Staff reach two switches at the back of a hotel robot through a small opening, and this lid closes it flush with the round cover. Measured from the robot's upright axis and the floor, the cover's outside narrows from 258.7 mm radius at 340 mm to 251 mm at 393 mm; the opening is 104.6 mm wide, runs from 339.7 mm up to 393 mm with lower corners of 8.3 mm radius, and has a ledge 5.3 mm wide lying 3.2 mm under the surface. A flat steel bracket stands 214 mm behind the axis and can be used at 18 mm left of centre and 366 mm up, a moving stop key begins at 394 mm, the lid must come off without a tool, and 2,000 are needed a year for dry indoor use.

The lid continues a curved cover and needs a fixing on its back, so it is moulded in ABS with a 3 mm wall. It is 0.3 mm smaller than the cover line at both sides and below, which leaves an even seam of 0.6 mm.

There is no catch to break. A hollow boss, 12.4 mm across at its tip, reaches back to the steel bracket and holds a 10 x 3 mm magnet in its end. The magnet is glued, since its 10.2 mm pocket is loose and opens towards the steel.

The boss is cored wide, so that plastic doesn't pile up behind the visible face. A boss 14 mm across with a core narrower than the magnet would be 3.5 mm thick at its root, on a sunk field only 2.2 mm thick, and would leave a sink mark. So the field is thickened on its inside to 3 mm, which stays 2 mm clear of the opening's ledge, and the boss's wall is 1.7 mm at the root, under 60% of that. The boss is bored 10.2 mm right down to the face, and has 0.5 degrees of draft inside and out. Three ribs in the bore, standing 1.5 mm in and starting 3 mm down, seat the magnet. They are 1 mm thick there and 1.6 mm at the face.

A slot of 40 x 4 mm near the lower edge takes a fingernail. The field around it is sunk 0.8 mm. Along the top runs a ledge with a cheek at each end, standing out to 258.5 mm radius. It ends at 393 mm, 1 mm under the stop key, so the key moves freely. All of these shapes draw straight backward out of the mould.

CAD program (CadQuery, mm):

```python
"""Switch lid."""

import math
import cadquery as cq

FAR = 400  # beyond the skin
WALL = 3
SEAM = 0.3  # half the gap between two covers
DRUM_R, DRUM_Z, CREASE_Z, CREASE_BLEND, NECK_R, NECK_Z = 267.5, 64, 280, 80, 251, 393
FLAP_HALF, FLAP_Z, FLAP_R = 52, 340, 258.5
NAIL_SLOT = (40, 4)
DIP_DEPTH = 0.8  # of the sunk field
MAGNET_D = 10
MAGNET_H = 3
STOP_X = 214
FLAP_MAGNET = (-18, 366)


def tan(degrees):
    return math.tan(math.radians(degrees))


def rod(d, start, length, draft):
    """A cone along x that widens by draft."""
    cone = cq.Solid.makeCone(d / 2, d / 2 + length * tan(draft), length, cq.Vector(*start), cq.Vector(1, 0, 0))
    return cq.Workplane(obj=cone)


def panel(width, height, radius, grow=0):
    return cq.Sketch().rect(width + 2 * grow, height + 2 * grow).vertices().fillet(radius + grow)


def prism(sketch, z):
    """A bar along x through the skin, centred on height z."""
    return cq.Workplane("YZ", origin=(150, 0, z)).placeSketch(sketch).extrude(FAR - 150)


def turned(*profile):
    """A solid of revolution about z from (radius, z) corners."""
    return cq.Workplane("YZ").polyline(list(profile)).close().revolve(360, (0, 0), (0, 1))


def drum(inset=0):
    body = turned((0, DRUM_Z), (DRUM_R - inset, DRUM_Z), (DRUM_R - inset, CREASE_Z), (NECK_R - inset, NECK_Z), (0, NECK_Z))
    return body.edges("%CIRCLE").edges(">>Z[1]").fillet(CREASE_BLEND - inset)


def flap_shape(grow):
    return prism(panel(2 * FLAP_HALF, 120, 8, grow), FLAP_Z + 60)


def nail_slot(z):
    """A nail pulls a cover out of its bed by this slot"""
    return prism(panel(*NAIL_SLOT, 1.5), z)


def magnet_boss(body, x, y, z):
    """Its wall is thin at the root, against a sink mark. Three ribs in the bore seat the magnet."""
    body = body.union(rod(MAGNET_D + 2.4, (x, y, z), 60, 0.5).intersect(drum(WALL / 2)))
    body = body.cut(rod(MAGNET_D + 0.2, (x, y, z), 60, -0.5).intersect(drum(WALL + DIP_DEPTH)))
    rib = (
        cq.Workplane("YZ", origin=(x + MAGNET_H, y, z + MAGNET_D / 2 - 0.4))
        .rect(1, 2)
        .workplane(offset=60 - MAGNET_H)
        .rect(2, 3)
        .loft(ruled=True)
    )
    for turn in (0, 120, 240):
        body = body.union(rib.rotate((x, y, z), (x + 1, y, z), turn).intersect(drum(WALL / 2)))
    return body


def dip_shape(grow=0):
    return prism(panel(2 * FLAP_HALF - 20, NECK_Z - FLAP_Z - 16, 5, grow), (NECK_Z + FLAP_Z) / 2 + 1)


def finger_dip():
    return dip_shape().cut(drum(DIP_DEPTH))


def dip_backing():
    """It keeps the full wall behind the finger dip."""
    return dip_shape(2).intersect(drum(WALL / 2)).cut(drum(WALL + DIP_DEPTH))


def flap_frame():
    """The ledge under the stop key, with a cheek at each end."""

    def block(root, tip):
        near, far = (panel(2 * FLAP_HALF - 1, 2 * (NECK_Z - FLAP_Z), 4, grow) for grow in (root, tip))
        return (
            cq.Workplane("YZ", origin=(236, 0, FLAP_Z))
            .placeSketch(near, far.moved(cq.Location(cq.Vector(0, 0, 262 - 236))))
            .loft(ruled=True)
        )

    low, high = FLAP_Z + 8, FLAP_Z + 68
    disc = turned((0, low), (FLAP_R, low), (FLAP_R, high), (0, high))
    return block(-0.2, -0.6).cut(block(-3, -2.6)).intersect(disc).cut(drum(1))


part = (
    drum()
    .cut(drum(WALL))
    .intersect(flap_shape(-SEAM))
    .union(dip_backing())
    .cut(finger_dip())
    .cut(nail_slot(FLAP_Z + 13))
    .union(flap_frame())
)

result = magnet_boss(part, STOP_X, *FLAP_MAGNET)
```
